A laboratory robot stands on six cross members, each with a rubber foot near either end. They join two long rails and support an electronics tray. One design must serve all six places; 2,400 are needed a year.

Measured from the member's middle, y along it and x across:

- Rails sit on top at y ±220, with M5 threads in their undersides.
- Feet are 20 mm across and have M6 studs 6 mm long, at y ±246.
- The tray lies on top and is held by M4 screws at y ±120.
- At the two ends of the machine a cover is screwed on from below, M4, at x −15, y ±150. Its flange lies under the member's whole length and reaches in to x −9.
- The four inner members pass through openings 520 mm wide in the side walls of the machine's plastic shells.
- Each rail presses down with up to 150 N.
- Spilt liquid can reach it.

Everything here meets a flat face, so a flat bar does the job: 40 by 6 mm aluminium, sawn to 518 mm, drilled and tapped. That leaves 1 mm at each end in the shells' openings.

The feet stand 26 mm outside the rails, which sets the bending: 150 N × 26 mm = 3,900 N mm. At the rail's screw hole, the weakest section, the bar keeps 34.5 mm of width, and the stress is 3,900 / 207 = 19 MPa. The bar gives about 0.5 mm under each rail at that load.

Six millimetres also takes the whole length of the foot's stud and gives the M4 screws full threads, so no nuts are needed underneath. The rails' holes are plain, 5.5 mm, for screws from below.

All six bars carry every hole, including the end cover's pair, which four of them never use. That keeps one part and one drilling jig.

Both foot holes lie at x +3, because of the end covers. On the bar's middle line a foot would reach x −10 and overlap the cover's flange, at x −9, by 1 mm. At +3 it reaches x −7, which leaves a gap of 2 mm.

The model, in FreeCAD:

```python
"""Cross member."""

import FreeCAD as App
import Part
from FreeCAD import Vector

CLEAR = {2.5: 2.9, 3: 3.4, 4: 4.5, 5: 5.5}  # ISO 273 clearance holes
FOOT_X, FOOT_Y = 3, 246  # off the middle line, so that the feet clear the end cover's flange
CROSS_W, CROSS_T, CROSS_L, CROSS_END = 40, 6, 518, 30
RAIL_Y = 220
COVER_X = 15
COVER_Y = 150
TRAY_Y = 120


def both(half):
    return -half, half


def hole(d, start, end, spots):
    """A hole from the face at start."""
    return [Part.makeCylinder(d / 2, end - start, Vector(x, y, start)) for x, y in spots]


bar = Part.makeBox(CROSS_W, CROSS_L, CROSS_T, Vector(-CROSS_W / 2, -CROSS_L / 2, 0))
holes = hole(CLEAR[5], 0, CROSS_T, [(0, y) for y in both(RAIL_Y)])
holes += hole(6, 0, CROSS_T, [(FOOT_X, y) for y in both(FOOT_Y)])
holes += hole(4, 0, CROSS_T, [(0, y) for y in both(TRAY_Y)] + [(COVER_X - CROSS_END, y) for y in both(COVER_Y)])

result = bar.cut(holes)
Part.show(result)
```
